A turning drum on a robot is closed by a lid in two halves; this is the half at +x, and the other mirrors it. Origin: the spin axis at the drum's upper rim; in mm.

- The drum is 176 across with a flat at y = -47, 6 mm corner radii and a 2.4 wall.
- This half has two M3 inserts in the drum, at (70, -41) and (52, 63), in bosses of 10 diameter level with the rim.
- A still mast of 24 diameter passes through the middle and must never be touched.
- A lidar clamp on the mast begins 8 above the rim. The lid must come off sideways without moving it.
- It turns at 2 turns a second, indoors.
- Five of this hand a year.

A one-piece lid without a slot could only come off over the mast's end, and the lidar is there. Split along x = 0, each half slides out sideways instead.

It is 3 mm thick, so 5 mm stays free below the clamp. A locating lip under it is only 2 mm deep: the half lifts a little over 2 mm, clears the rim and slides away. The lip sits 0.3 mm inside the drum's wall and is cut away round the two screw bosses.

The middle bore is 28 mm, which leaves 2 mm round the still mast. The halves are 0.3 mm apart, so they don't bind on each other.

I print it in PETG with its top face on the bed. That gives a smooth visible side, and the lip builds upward without support. Two 3.4 mm holes take the screws.

The part in OpenSCAD (millimetres):

```openscad
// Drum lid. The half at +x; the halves close round the mast, and each slides off under the lidar.

$fn = 360;

CLEAR = 3.4;  // ISO 273 clearance hole, M3
LEAD = 0.5;  // chamfer on the upper outer edge
PLAY = 0.3;  // gap between the two halves
DRUM_D = 176;
DRUM_FLAT = 47;
DRUM_R = 6;  // corners at the ends of the flat
LID_T = 3;
DRUM_WALL = 2.4;
LID_BORE = 28;
LID_LIP = 2;
LID_BOSS = 10;
LID_SCREWS = [[-70, -41], [70, -41], [-52, 63], [52, 63]];

side = 1;
eps = 0.01;

// The drum's outline: a circle with one flat, toward -y.
module drum_plan(inset) {
    offset(r = DRUM_R - inset)
        intersection() {
            circle(d = DRUM_D - 2 * DRUM_R);
            translate([-DRUM_D / 2, DRUM_R - DRUM_FLAT])
                square(DRUM_D);
        }
}

module plate() {
    hull() {
        linear_extrude(LID_T - LEAD) drum_plan(0);
        linear_extrude(LID_T) drum_plan(LEAD);
    }
}

module lip() {
    translate([0, 0, -LID_LIP])
        linear_extrude(LID_LIP + eps)
            difference() {
                drum_plan(DRUM_WALL + 0.3);
                drum_plan(DRUM_WALL + 0.3 + LID_LIP);
                for (p = LID_SCREWS)
                    translate(p) circle(LID_BOSS / 2 + 2);
            }
}

module lid() {
    intersection() {
        difference() {
            union() {
                plate();
                lip();
            }
            translate([0, 0, -LID_LIP - 1])
                linear_extrude(LID_T + LID_LIP + 2) {
                    circle(d = LID_BORE);
                    for (p = LID_SCREWS)
                        translate(p) circle(d = CLEAR);
                }
        }
        translate([side * (PLAY + DRUM_D) / 2, 0, 0])
            cube([DRUM_D, 2 * DRUM_D, 4 * LID_T], center = true);
    }
}

lid();
```
